- This lid hides the hinge of a drone's folding front arm and comes off to reach the hinge screws.
- Datum: hinge axis at the floor of the frame's pocket; x outboard, y forward, depth downward.
- Pocket corners: (-6.3, -7), (-3.3, -10), (2.5, -10), (5.7, -6.5), (4.6, 24.5), (-2.3, 24.5), (-6.3, 20). They are rounded by 1 mm, the one at (4.6, 24.5) by 1.5 mm. This outline holds at a depth of 6.7 mm; from there the walls close in at 0.6° toward the floor and meet it in a 0.6 mm radius.
- The surrounding skin lies 3.25 mm deep at the axis and gets shallower outboard at 11.3°. The lid must be flush with it.
- On the floor lies a steel flange, 1 mm thick, 18.4 mm long in y and 9.6 mm wide at the axis, with a 3 mm rivet end 1.5 mm deep.
- One thread-forming screw, 1.7 × 5 mm with a 3.2 mm head, goes into the floor at (0, 13).
- A 4.1 mm screw well opens in the floor at (0.7, 20.5).
- Load: finger pressure. 500,000 a year.

The lid has to look like part of the shoulder and stay clear of the steel underneath. I mould it in PC-ABS as a sloping skin 1 mm thick, 0.2 mm inside the pocket's outline all round. The pocket's draft leaves 0.14 to 0.18 mm of that as the gap.

A 5.4 mm boss stands on the pocket floor and takes the only screw. Its head sinks into a 3.7 mm counterbore, over a seat 1.2 mm thick. The boss's root follows the skin's slope, 0.5 mm above the visible face. A level root, at that height in its centre, would break 0.04 mm through the face on the outboard side. One screw on one boss would let the lid rock, so two ribs along the deep inboard edge also reach the floor. They are interrupted beside the axis, where the flange is widest and would come within 0.2 mm of them. They are 0.6 mm thick at the root, from x = -5.6 to -5.0. At 1.1 mm, more than the skin itself, they would leave sink marks on the visible face.

The gate is on a 1.8 mm pip inside. It points into the open screw well, so whatever the gate leaves standing touches nothing, and the visible face has no gate mark.

The part in CadQuery (millimetres):

```python
"""Right hinge cover, drawn where it sits in the aircraft: x outboard, y forward, z up. The brief's datum lies at (32.3, 53, 32.5)."""

import cadquery as cq

WALL = 1.2
DRAFT = 0.6
SEAM = 0.2  # from the pocket's outline to the lid
CLEAR = 2.0
HEAD_ROOM = 3.7
HEAD_LOW = 26.8
CHINE = ((20, HEAD_LOW), (38.6, 30.5))  # sloping underside of the shoulder, (x, z)
NOSE_SCREWS = [(33, 73.5), (32.6, 93)]
HINGE_POCKET = [(26, 46), (29, 43), (34.8, 43), (38, 46.5), (36.9, 77.5), (30, 77.5), (26, 73)]
HINGE_COVER_SCREW = (32.3, 66)
FLANGE_Z = 32.5


def on_line(line, u):
    (u0, v0), (u1, v1) = line
    return v0 + (v1 - v0) * (u - u0) / (u1 - u0)


def chine_slab(low, high):
    """The space between two heights over the sloping underside."""
    points = [(x, on_line(CHINE, x) + up) for x, up in ((20, low), (42, low), (42, high), (20, high))]
    return cq.Workplane("XZ", origin=(0, 90, 0)).polyline(points).close().extrude(60)


def disc(spot, d, z0, z1, taper=0):
    return cq.Workplane("XY", origin=(*spot, z0)).circle(d / 2).extrude(z1 - z0, taper=taper)


face_z = on_line(CHINE, HINGE_COVER_SCREW[0])

cover = (
    cq.Workplane("XY", origin=(0, 0, HEAD_LOW - 1))
    .polyline(HINGE_POCKET)
    .close()
    .offset2D(-SEAM)
    .extrude(FLANGE_Z - HEAD_LOW + 1)
    .edges("|Z and (not >(1, 1, 0))")
    .fillet(1 - SEAM)
    .edges("|Z and >(1, 1, 0)")
    .fillet(1.5 - SEAM)
    .intersect(chine_slab(0, 1))
)

# the boss; its root follows the slope, inside the skin
boss = disc(HINGE_COVER_SCREW, 5.4, HEAD_LOW, FLANGE_Z).intersect(chine_slab(0.5, 9))
cover = cover.union(boss)

cover = cover.union(disc(NOSE_SCREWS[0], 1.8, face_z + 0.7, FLANGE_Z, 2))  # gate pip, under a nose screw's well

rib_z = on_line(CHINE, 27.3) + 0.5
for y0, y1 in ((46.6, 49.5), (56.5, 71)):
    rib = (
        cq.Workplane("XY", origin=(27, (y0 + y1) / 2, rib_z))
        .rect(0.6, y1 - y0)  # thin enough to leave no sink marks
        .extrude(FLANGE_Z - rib_z, taper=DRAFT)
    )
    cover = cover.union(rib)

cover = cover.cut(disc(HINGE_COVER_SCREW, HEAD_ROOM, HEAD_LOW, FLANGE_Z - WALL))
cover = cover.cut(disc(HINGE_COVER_SCREW, CLEAR, HEAD_LOW, FLANGE_Z))

result = cover
```
